Three of these tie the base of a benchtop machine together and carry its deck, so we need 900 a year. Take the machine's middle and the deck's underside as datum.

The side profiles' inner faces are 740 mm apart. Each has two clearance holes for M5, 17 and 29 below the deck. The two deck plates are screwed down with M5 at 113 and 223 either side of the middle. Each plate brings up to 100 N from a loaded table, centred 168 out.

Up to two cable looms a side run from front to rear, 262 and 335 from the middle and 17.5 below the deck. Their bushes need a 21 mm hole. A drawer of electrics slides in underneath, with wiring that reaches up to 59 below the deck. A few tenths of a millimetre of sag do no harm.

A flat bar on edge does this with sawing, drilling and tapping only. I use 6061-T6, 15 x 35 mm, cut to 740.

The height comes from the looms. A 21 mm hole in the middle of 35 leaves 7 mm above and below, and the bar still clears the drawer's wiring by 24 mm. The 15 mm width gives the M5 threads from above and from the ends 5 mm of metal on each side.

If one bar carried both tables alone on hinged ends, it would sag 0.34 mm: two loads of 100 N, each 202 mm from its end, with I = 15 x 35³ / 12. At the inner deck threads, which take 5 of the 15 mm width, the stress is 20.2 N m / 2,040 mm³, or 10 MPa.

The end threads are 16 mm deep and stop 8.5 mm short of the outer cable holes. The four deck threads are 13 mm deep. Everything is symmetrical about the middle, so the bar cannot be fitted left for right.

The part in OpenSCAD (millimetres):

```openscad
// Cross bar.

$fn = 96;

DECK_T = 7.94;
BASE_W = 800;
SIDE_W = 30;
INNER_X = BASE_W / 2 - SIDE_W;
BAR_W = 15;
BAR_H = 35;
BAR_SCREW_Z = [-25, -37];
BAR_WAYS = [262, 335];
LOOM_HOLE = 21;
TABLE_X = 168;
DECK_SCREW_GAUGE = 110;
SCREW_HOLE = 5;
END_SCREW_DEPTH = 16;
DECK_SCREW_DEPTH = 13;
eps = 0.01;

module bar() {
    translate([-INNER_X, -BAR_W / 2, -BAR_H])
        cube([2 * INNER_X, BAR_W, BAR_H]);
}

// Screw holes in the end on side s
module end_screws(s) {
    for (z = BAR_SCREW_Z)
        translate([s * (INNER_X - END_SCREW_DEPTH), 0, z + DECK_T])
            rotate([0, s * 90, 0])
                cylinder(d = SCREW_HOLE, h = END_SCREW_DEPTH + eps);
}

// Screw holes in the top on side s
module deck_screws(s) {
    for (i = [-1, 1])
        translate([s * TABLE_X + i * DECK_SCREW_GAUGE / 2, 0, -DECK_SCREW_DEPTH])
            cylinder(d = SCREW_HOLE, h = DECK_SCREW_DEPTH + eps);
}

// Loom holes across the bar on side s
module loom_ways(s) {
    for (x = BAR_WAYS)
        translate([s * x, 0, -BAR_H / 2])
            rotate([90, 0, 0])
                cylinder(d = LOOM_HOLE, h = BAR_W + 2 * eps, center = true);
}

difference() {
    bar();
    for (s = [-1, 1]) {
        end_screws(s);
        deck_screws(s);
        loom_ways(s);
    }
}
```
